Where the sloping roof plate of a truck's body meets its upright front cover, two hidden fixings must hold them together. The front cover is 2 mm steel, flat and vertical at this place. The roof is 3 mm steel and falls toward it at 40 degrees. On the inside, the planes of the roof's underside and the cover's inner face meet in a level line; the roof's edge stops 10 mm short of it. At each fixing an M5 x 8 screw comes through the roof from above, square to the slope and 29 mm up it from that line. Nothing may show on the cover's outer face, and nobody can reach inside to hold a nut. People lean on the roof with up to 300 N, shared by both fixings. Yearly need: 400.

The fixing has to be part of the front cover and bring its own thread. A bent tab does both: one leg is welded to the inside of the cover, and the other lies under the roof with a tapped M5 hole.

The legs stand at 130 degrees to each other, which matches the 40 degree slope. The upright leg is 35 mm long, enough for short welds on its sides. The sloping leg is 44 mm long and carries the screw 29 mm from the corner.

S235 of 5 mm gives one diameter of thread, and the 8 mm screw just fills it after passing the 3 mm roof. Half of the 300 N bends the leg with 150 N x 29 mm = 4.4 N m. At 40 mm wide that is 26 MPa, so the tab itself hardly gives. The weld passes the same moment on to the 2 mm cover, which is the weaker part: a strip no wider than the tab would see 4.4 N m / 26.7 mm³ = 165 MPa, and soft sheet may yield from 140 MPa. Even that strip folds only at 140 MPa x 40 mm³ = 5.6 N m, and the sheet on both sides helps it. So the roof is held, but the cover may give a little at the seam under the full load. The tab is laser-cut, bent once on the brake with a 5 mm inside radius, and tapped.

The model, in CadQuery:

```python
"""Cover tab, placed as in the truck, but with its middle at x = 0.

y points forward to the cover, and z up from the floor. The level line where the planes of the roof's underside and the cover's inner face meet lies at y = 456, z = 1186.8.
"""

import math
import cadquery as cq

MAST_TOP = 1330
FRONT_Y = 458
COVER_T = 2
RIDGE_Y = 290
SLOPE = 40
TOP_PLATE_T = 3
TAB_T = 5
TAB_SCREW_Y = 190


def sin(degrees):
    return math.sin(math.radians(degrees))


def cos(degrees):
    return math.cos(math.radians(degrees))


def tan(degrees):
    return math.tan(math.radians(degrees))


ON_SLOPE = cq.Plane(origin=(0, RIDGE_Y, MAST_TOP), xDir=(1, 0, 0), normal=(0, sin(SLOPE), cos(SLOPE)))  # the roof's upper face; its y runs down the slope from the ridge


def slope_z(y, below=0):
    return MAST_TOP - (y - RIDGE_Y) * tan(SLOPE) - below / cos(SLOPE)


y, t = FRONT_Y - COVER_T, TOP_PLATE_T
outer_bend = (y, slope_z(y, t))
inner_bend = (y - TAB_T, slope_z(y - TAB_T, t + TAB_T))
top = (y - 34, slope_z(y - 34, t))

tab = (
    cq.Workplane("YZ")
    .polyline([
        (y, slope_z(y, t) - 35),
        outer_bend,
        top,
        (top[0] - TAB_T * sin(SLOPE), top[1] - TAB_T * cos(SLOPE)),
        inner_bend,
        (y - TAB_T, slope_z(y, t) - 35),
    ])
    .close()
    .extrude(20, both=True)
    .edges("|X").edges(cq.selectors.NearestToPointSelector((0, *outer_bend))).fillet(2 * TAB_T)
    .edges("|X").edges(cq.selectors.NearestToPointSelector((0, *inner_bend))).fillet(TAB_T)
)

screw_hole = cq.Workplane(ON_SLOPE).center(0, TAB_SCREW_Y).circle(5 / 2).extrude(-(t + TAB_T + 1))

result = tab.cut(screw_hole)
```
